- Two of these plates, face to face, make one finger of a parallel gripper.
- Datum: the crank's pivot; +y forward, −x toward the opposite finger.
- Crank pivot: M3 screw at (0, 0). Guide-link pivot: M3 screw at (−9.25, 19.7).
- Gripping faces meet at x = −15.7. They should hold small parts about 47 mm ahead of the datum.
- The gripper's frame lies in the same plane, and its edge comes within 5.3 mm of the crank pivot's centre.
- Load when the servo stalls on a gripped block, for the pair: 35 N outward on the gripping face when closed, 75 N when wide open.
- Work: wood, plastic and metal blocks up to 0.1 kg, dry.
- Needed: 4,000 a year.

Two 3 mm plates of 5052-H32 give a gripping face 6 mm wide from one simple laser-cut shape, and turning a plate over makes the other hand.

The heel has a 4.5 mm radius to pass the frame. From there the plate leans inward to the guide pivot and runs on as a 5.2 mm shank. The shank is the weak section: 75 N acts 21 mm beyond its root, on 6 × 5.2² / 6 = 27 mm³, which gives 59 MPa at stall.

The pad steps in to x = −15.7 and is 9.5 mm long, from y = 42 to 51.5. Six notches, 0.5 mm deep at 1.4 mm pitch, bite into soft work.

Both pivots are reamed to 3.05 mm to keep the faces parallel. A 3.2 mm hole near the tip takes a screw that holds the two plates together where they grip.

The part in CadQuery (millimetres):

```python
"""Finger plate."""

from math import cos, radians, sin
import cadquery as cq

M3_HOLE = 3.2
M3_FIT = 3.05
JAW_T = 3
MODULE = 1.5
TEETH = 19
GEAR_X = MODULE * TEETH / 2
GEAR_Y = 26.5
LINK_X = 5
LINK_Y = 46.2
KNUCKLE = (LINK_X - GEAR_X, LINK_Y - GEAR_Y)
FINGER_W, SHANK_X, PAD_X, PAD_Y, FINGER_L, TIP_SCREW = 9, (-11.2, -6), -15.7, 42, 51.5, (-11, 46)
HEEL_ANGLE, SHANK_Y, KNUCKLE_TIP, PAD_RAMP, FINGER_TIP_R = 25, (25.5, 23.5), (-14.4, 20), 3.3, 8.5
SERRATIONS, SERRATION_PITCH, SERRATION_DEPTH = 6, 1.4, 0.5


def polar(r, angle):
    return r * cos(radians(angle)), r * sin(radians(angle))


inner, outer = SHANK_X
heel, first_notch = polar(FINGER_W / 2, HEEL_ANGLE), (PAD_Y + FINGER_L - SERRATION_PITCH * (SERRATIONS - 1)) / 2
corners = [(*heel, 0), (outer, SHANK_Y[1], 10), (outer, FINGER_L, FINGER_TIP_R), (PAD_X, FINGER_L, 0), (PAD_X, PAD_Y, 0),
           (inner, PAD_Y - PAD_RAMP, 2), (inner, SHANK_Y[0], 3), (*KNUCKLE_TIP, FINGER_W / 2), (-heel[0], -heel[1], 0)]

finger = (
    cq.Workplane("XY")
    .polyline([c[:2] for c in corners])
    .threePointArc(polar(FINGER_W / 2, HEEL_ANGLE - 90), heel)
    .close()
    .extrude(JAW_T)
)
for x, y, r in corners:
    if r:
        finger = finger.edges(cq.selectors.NearestToPointSelector((x, y, JAW_T / 2))).fillet(r)

result = (
    finger
    .pushPoints([(PAD_X, first_notch + SERRATION_PITCH * k) for k in range(SERRATIONS)])
    .polygon(4, 2 * SERRATION_DEPTH)
    .cutBlind(JAW_T)
    .pushPoints([(0, 0), KNUCKLE])
    .circle(M3_FIT / 2)
    .cutBlind(JAW_T)
    .pushPoints([TIP_SCREW])
    .circle(M3_HOLE / 2)
    .cutBlind(JAW_T)
)
```
